Dust and splashed salt water must be kept off the mouth of a gas strut's painted tube, 18 mm in diameter, from which an 8 mm rod slides. With the tube's mouth as datum, the tube has two rolled grooves, each 1 mm deep with a 1.2 mm radius, centred 9.3 and 21.6 mm back; both should be covered, and the rear one may be used to hold the part. When the strut is pushed in, the rod's end fitting comes to 4 mm in front of the mouth, and all round there is a 25 mm circle to stay within. It carries no load, is pushed on by hand over the rod, and 200,000 are needed a year.

With no load to carry, this can be a thin PP moulding that snaps on. The wall is 1.1 mm throughout, which leaves 2.9 mm to the end fitting when the strut is in.

At 28 mm long it reaches about 5 mm past the rear groove's centre. The bore is 17.9 mm at the closed end, so it grips the tube there, and 0.55 degrees of draft widens it toward the open end. The outside ends at 20.6 mm. A 9 mm hole clears the rod by 0.5 mm a side.

Two inner ribs, each 3 mm long round the bore, lie opposite each other. They are 17.35 mm across before their tips are rounded by 0.2 mm, and stand about 0.3 mm into the rear groove. The leading side rises over nearly 2 mm, but even so a full ring couldn't be pushed on by hand. It has to stretch 0.6 mm, or 3.3%, to pass the tube. At some 20 MPa a band of wall about 5 mm wide then pulls 110 N and presses on the tube with 2π times that, 690 N. With a friction of 0.25 it takes about 170 N merely to slide, and a hand round a smooth 20 mm cap gives perhaps 100 N. Two short ribs let the wall bend instead of stretching. Taking 15 mm of its length as a ring, at 1,400 MPa, the first 0.33 mm of opening needs 6 N at each rib. By then the wall has gone oval until its sides, with 0.15 mm of room each, touch the tube. The other 0.27 mm takes 29 N more at each rib and puts 27 N on each side. That makes 2 × (35 + 27) = 124 N on the tube, or about 31 N to slide. The grip at the closed end adds at most 35 N over the last 5 mm, so a hand can push the cap on. The holding side slopes at about 44 degrees. A square back would hold better but would not strip off a plain core, and a collapsing core is not worth its cost for a dust cover.

The model, in FreeCAD:

```python
"""Protective cap. Its axis is Z, with the open end at z = 0; the tube's mouth comes to z = 26.9, against the closed end."""

import FreeCAD as App
import Part
from FreeCAD import Vector
from math import radians, sqrt, tan

TUBE_D, TUBE_L = 18, 177
WALL = 1
BEAD_R = 1.2
BEAD_DEPTH = 1
COLLAR_L = 1.5
FLANGE_L = 2.5
WASHER_T = 1.5
WASHER_D = 15.4  # a washer inside the tube, which rests against the rear groove
GUIDE_L = 12
SEAL_ROOM = 0.5  # between that washer and the rod's seal, inside the tube
SEAL_L = 5
CAP_L, CAP_WALL, CAP_R, CAP_DRAFT = 28, 1.1, 1.5, 0.55
CAP_BORE, CAP_HOLE = TUBE_D - 0.1, 9  # snug at its closed end
RIB_D, RIB_R, RIB_RAMP, RIB_BACK, RIB_SEAT = 17.35, 0.2, 2, 0.55, 0.65  # snaps into the tube's rear groove; its back slopes, to strip off the core
RIB_W = 3  # two short lengths, opposite each other, so that the wall bends to pass the tube; a full ring would have to stretch
TUBE_AT = COLLAR_L + FLANGE_L
CAP_AT = TUBE_AT + TUBE_L + CAP_WALL - CAP_L
GUIDE_AT = TUBE_AT + TUBE_L - WALL - GUIDE_L
RETAINER_AT = GUIDE_AT - SEAL_L - SEAL_ROOM - WASHER_T
BEAD_CENTRE = TUBE_D / 2 - BEAD_DEPTH + BEAD_R
BEAD_SEAT = round(sqrt((BEAD_R + WALL) ** 2 - (BEAD_CENTRE - WASHER_D / 2) ** 2), 1)  # from the rear groove's centre to the washer, along the tube
BEAD_AT = RETAINER_AT - BEAD_SEAT
CAP_FLARE = (CAP_L - CAP_WALL) * tan(radians(CAP_DRAFT))


def turned(points):
    outline = Part.makePolygon([Vector(x, 0, z) for x, z in points + points[:1]])
    return Part.Face(outline).revolve(Vector(0, 0, 0), Vector(0, 0, 1), 360)


def circles(shape, radius):
    return [e for e in shape.Edges if isinstance(e.Curve, Part.Circle) and abs(e.Curve.Radius - radius) < 1e-4]


r, depth, rib = CAP_BORE / 2, CAP_L - CAP_WALL, BEAD_AT + RIB_SEAT - CAP_AT

wall = turned([
    (r + CAP_FLARE, 0), (r + CAP_FLARE + CAP_WALL, 0), (r + CAP_WALL, CAP_L),
    (CAP_HOLE / 2, CAP_L), (CAP_HOLE / 2, depth), (r, depth),
])
wall = wall.makeFillet(CAP_R - CAP_WALL, circles(wall, r))
wall = wall.makeFillet(CAP_R, circles(wall, r + CAP_WALL))

snap = turned([(r + CAP_FLARE, rib + RIB_BACK), (RIB_D / 2, rib), (r + CAP_FLARE, rib - RIB_RAMP)])
snap = snap.makeFillet(RIB_R, circles(snap, RIB_D / 2))
snap = snap.common(Part.makeBox(RIB_W, 2 * TUBE_D, 2 * CAP_L, Vector(-RIB_W / 2, -TUBE_D, -CAP_L)))

result = wall.fuse(snap)
Part.show(result)
```
